We need one pin that holds a stack of three beams in a hand-built robot: a single beam and a pair.

Datum is the plane between the single beam and the pair. The single beam runs from −0.1 to −7.9 mm, the pair from 0.1 to 7.9 and from 8.1 to 15.9 mm. All have 4.9 mm holes, counterbored 6.2 × 0.8 mm at both faces. At the neck the single beam is the side of an open frame, only 7.4 mm wide: it runs from −0.3 to −7.7 mm, and the nearest part behind it begins at −8.3 mm. Nothing may stand out of the stack. The joint should feel stiff, and the pin should stay in when only the first beam of the pair is on.

The hardest place is the neck. When a pupil presses a button on the backpack, 4.5 N tries to pull the outermost beam off each pin. Fingers must still be able to undo it. Quantity: 280,000 a year, for use indoors.

Snap ends that children work again and again suit acetal, and this number suits moulding.

The short end has a slit and two lips, 5.5 mm across. The long end needs more. Its slit is 10.9 mm long, because the lips must close by 0.55 mm a side to pass a 4.9 mm hole, and that makes the prongs soft. Its lips are therefore 6.0 mm across, with a steep 65° back. They should hold about 7 N against the 4.5 N at the neck; that is an estimate to be tested.

A bead of 5.2 mm begins 7.1 mm from the datum, in the space that the pair's facing counterbores make. It catches the first beam when the second is missing.

Ridges of 4.98 mm give the stiff feel. The 6.0 mm collar sinks half into each side, and a flat on it hides the gate's mark.

Both tips end flush with 7.8 mm beams. At the neck the short one, which reaches −7.9 mm, stands 0.2 mm out of the narrower frame. It ends in the frame's opening, 0.4 mm short of the nearest part, so it touches nothing there. But nothing may stand out of the stack, and as drawn the pin misses that need.

The lead-in of the short end's lips must therefore shrink from 0.5 to 0.3 mm, with their crest left where it is. The tip then ends at −7.7 mm, flush with the frame, and the lips hold as before. Their lead-in steepens from 42° to 56°, so this end will need nearly twice the push to go in.

CAD program (CadQuery, mm):

```python
"""Long pin."""

import math
import cadquery as cq

U = 8.0                             # hole pitch
CBORE_DEPTH = 0.8
FINE_DRAFT = 0.6
END_GAP = 0.1                       # each end of a brick stops this short of the grid
PIN_D, PIVOT_D, PIN_BORE = 4.8, 4.7, 2.8
LIP_D, LIP_W, LIP_L = 5.5, 2.0, 0.5         # a narrow lip on the crown of each prong, and its lead-in
LIP_RAMP = 45
LONG_LIP_D, LONG_LIP_RAMP = 6.0, 65         # a long prong is softer, and needs a higher and steeper lip to hold nearly as well
COLLAR_D, COLLAR_L, GATE_FLAT = 6.0, 1.6, 2.6
SLIT_W, SLIT_ROOT, LONG_SLIT_ROOT = 1.8, 1.1, 5.0
BEAD_D, BEAD_BACK, BEAD_L = 5.2, 0.5, 1.5   # a second catch further in, ramped both ways
RIDGE_D, RIDGE_W, RIDGE_END = 4.98, 0.6, 6.0


def tan(angle):
    return math.tan(math.radians(angle))


def turned(profile):
    """A round piece along X, from the points (x, diameter) of its half section."""
    points = [(profile[0][0], 0), *[(x, d / 2) for x, d in profile], (profile[-1][0], 0)]
    return cq.Workplane("XY").polyline(points).close().revolve(360, (0, 0, 0), (1, 0, 0))


def prong(units=1, root=SLIT_ROOT, bead=None):
    """The end of a pin along +X, through so many beams: slit down to root, with a snap lip. bead: where a second catch begins."""
    tip, d = units * U - END_GAP, PIN_D
    lip_d, lip_ramp = (LIP_D, LIP_RAMP) if units == 1 else (LONG_LIP_D, LONG_LIP_RAMP)
    crest, ramp = tip - LIP_L, (lip_d - d) / 2 / tan(lip_ramp)
    catch = [(bead, d), (bead + BEAD_BACK, BEAD_D), (bead + BEAD_BACK + END_GAP, BEAD_D), (bead + BEAD_L, d)] if bead else []
    body = turned([(COLLAR_L / 2, d), *catch, (crest - ramp, d), (crest, lip_d), (tip, PIVOT_D - END_GAP)])
    outline = (
        cq.Workplane("YZ").circle(d / 2).extrude(units * U)
        .union(cq.Workplane("YZ").rect(U, LIP_W).extrude(units * U))
    )
    ridges = (
        cq.Workplane("XY")
        .box(RIDGE_END - SLIT_ROOT, math.sqrt(RIDGE_D**2 - RIDGE_W**2), RIDGE_W)  # friction ridges
        .translate(((units - 1) * U + (SLIT_ROOT + RIDGE_END) / 2, 0, 0))
    )
    slit = cq.Workplane("XY").box(2 * (tip - root), SLIT_W, U).translate((tip, 0, 0))
    return body.intersect(outline).union(ridges).cut(slit)


def long_prong():
    return prong(2, root=LONG_SLIT_ROOT, bead=U - END_GAP - CBORE_DEPTH)


def gate_flat():
    """What a pin's collar loses on +Y, so that the gate's vestige clears the counterbore."""
    return cq.Workplane("XY").box(2 * COLLAR_L, U, U).translate((0, GATE_FLAT + U / 2, 0))


front = long_prong()
back = prong().rotate((0, 0, 0), (0, 0, 1), 180)
bore = cq.Workplane("YZ").circle(PIN_BORE / 2).extrude(2 * U, both=True, taper=-FINE_DRAFT)

result = (
    cq.Workplane("YZ")
    .circle(COLLAR_D / 2)
    .extrude(COLLAR_L / 2, both=True)
    .cut(gate_flat())
    .union(front)
    .union(back)
    .cut(bore)
)
```
